Design the adapter that joins a screwed check valve to a cast water pipe on a firefighting robot.

- Pipe end: stainless 304, 95 mm outside and 83 inside, cut square. The joint is permanent.
- Valve: female G3 thread, 24 mm deep from its face, with a 74 mm waterway behind. Its face needs a shoulder to stop against. Anaerobic sealant makes the thread tight.
- Flow: 40 L/s toward the pipe, with little loss.
- Pressure: 1.6 MPa at most.
- A dragged hose pulls sideways with up to 1,000 N, about 120 mm beyond the root of the thread.
- The valve is unscrewed for service.
- Always wet, sometimes with dirty water.
- The robot has two inlets: 200 adapters a year.

Stainless 304 matches the pipe for welding and doesn't rust in the thread. The piece is round throughout, so it is turned from thick tube.

The welded end copies the pipe, 95 by 83 mm, for a butt joint. Its 6 mm wall is too thick to fuse through from outside between square edges, and an unfused root would hold dirty water. So the end has a 45° bevel, 4.5 mm deep, which leaves 1.5 mm of the wall square at the bore. The bore narrows to the valve's 74 mm over 25 mm of length. Water flowing inward meets this as a gentle widening, about 10° a side, instead of a sudden step.

The 95 mm body is 40 mm long and ends in the shoulder for the valve. Beyond it, a 22 mm nose enters the valve's thread: a 5 mm relief turned to 84 mm, so that the thread's end doesn't hold the valve off the shoulder, and 17 mm of G3. This leaves a 2 mm gap at the bottom of the valve's thread. A nose of the full 24 mm would leave none, and one slightly too long would stop the valve before its face meets the shoulder.

The relief is the weakest section, with a 5 mm wall. Pressure stresses it with 1.6 × 42 / 5 = 13 MPa. The hose's pull adds 120 N m on a modulus of 23,000 mm³, or 5 MPa.

The model, in FreeCAD:

```python
"""Inlet nipple."""

import FreeCAD as App
import Part
from FreeCAD import Vector

G3 = (87.884, 2.309)
BEND_D = 95
BEND_BORE = 83
WELD_BEVEL = 4.5  # at 45 degrees; leaves 1.5 of the wall square at the bore
EDGE = 0.5  # chamfer on the square outside corners

# Half section as (radius, z)
# The nose ends 2 short of the bottom of the valve's thread, so that the valve stops on the shoulder
section = [
    (BEND_D / 2 - WELD_BEVEL, 0),
    (BEND_D / 2, WELD_BEVEL),
    (BEND_D / 2, 40 - EDGE),
    (BEND_D / 2 - EDGE, 40),
    # groove between the shoulder and the thread
    (84 / 2, 40),
    (84 / 2, 45),
    # G3 for a DN80 check valve
    (G3[0] / 2, 45),
    (G3[0] / 2, 62 - EDGE),
    (G3[0] / 2 - EDGE, 62),
    # bore
    (74 / 2 + EDGE, 62),
    (74 / 2, 62 - EDGE),
    (74 / 2, 25),
    (BEND_BORE / 2, 0),
]
points = [Vector(r, 0, z) for r, z in section]
profile = Part.Face(Part.makePolygon(points + points[:1]))
nipple = profile.revolve(Vector(0, 0, 0), Vector(0, 0, 1), 360)

result = nipple
Part.show(result)
```
